On the working surface of a bench machine, two of these close the strips between an axis and the side wall, so that dropped screws stay out of the electrics below; that makes 600 a year. Each strip is an opening 99 mm wide and 518.6 mm long, with a 10 mm ledge along both long sides, 2 mm below the top of the base, and M3 threads 5 mm in from each side at 29.3, 259.3 and 489.3 mm from the front. Hands and tools rest on it, it is wiped often, and an M4 stainless earth stud is to be welded underneath, 14 mm behind its middle.

A flat sheet is enough, since the ledges carry both long edges and only 79 mm spans freely. I cut it by laser from 2 mm stainless 304. That thickness brings it flush with the base on three sides, and on the fourth the axis's wall stands higher, so its edges catch no sleeve or rolling screw.

Stainless stands wiping and scratches without a coating that could wear through, and it takes the welded earth stud directly.

The sheet is 98.4 × 518 mm, which leaves a 0.3 mm seam on every side. Six 3.4 mm holes let the M3 screws find their threads.

The holes are symmetrical about both centre lines. The same piece therefore fits left and right, and until the stud is welded on it may lie either way round.

CAD program (CadQuery, mm):

```python
"""Outer deck. x = 0 is the middle of its width, y = 0 lies 26.7 mm in front of the opening's front end, and z = 0 is the sheet's underside."""

import cadquery as cq

CLEAR = {3: 3.4, 4: 4.5, 5: 5.5, 6: 6.6}
GAP = 0.3  # seam between covers
DECK_T = 2
DECK_Y = (27, 545)
EDGE_X = 320
DECK_SCREW_Y = (56, 286, 516)
DECK_SCREW_IN = 5
BED_HALF = 52
TABLE_X = 169

OUTER_DECK_HALF = (EDGE_X - TABLE_X - BED_HALF) / 2


def deck_screws(half, x=0):
    return [(x + s * (half - DECK_SCREW_IN), y) for s in (-1, 1) for y in DECK_SCREW_Y]


def make_outer_deck():
    return (
        cq.Workplane("XY")
        .center(0, sum(DECK_Y) / 2)
        .rect(2 * (OUTER_DECK_HALF - GAP), DECK_Y[1] - DECK_Y[0])
        .extrude(DECK_T)
        .cut(
            cq.Workplane("XY")
            .pushPoints(deck_screws(OUTER_DECK_HALF))
            .circle(CLEAR[3] / 2)
            .extrude(DECK_T)
        )
    )


result = make_outer_deck()
```
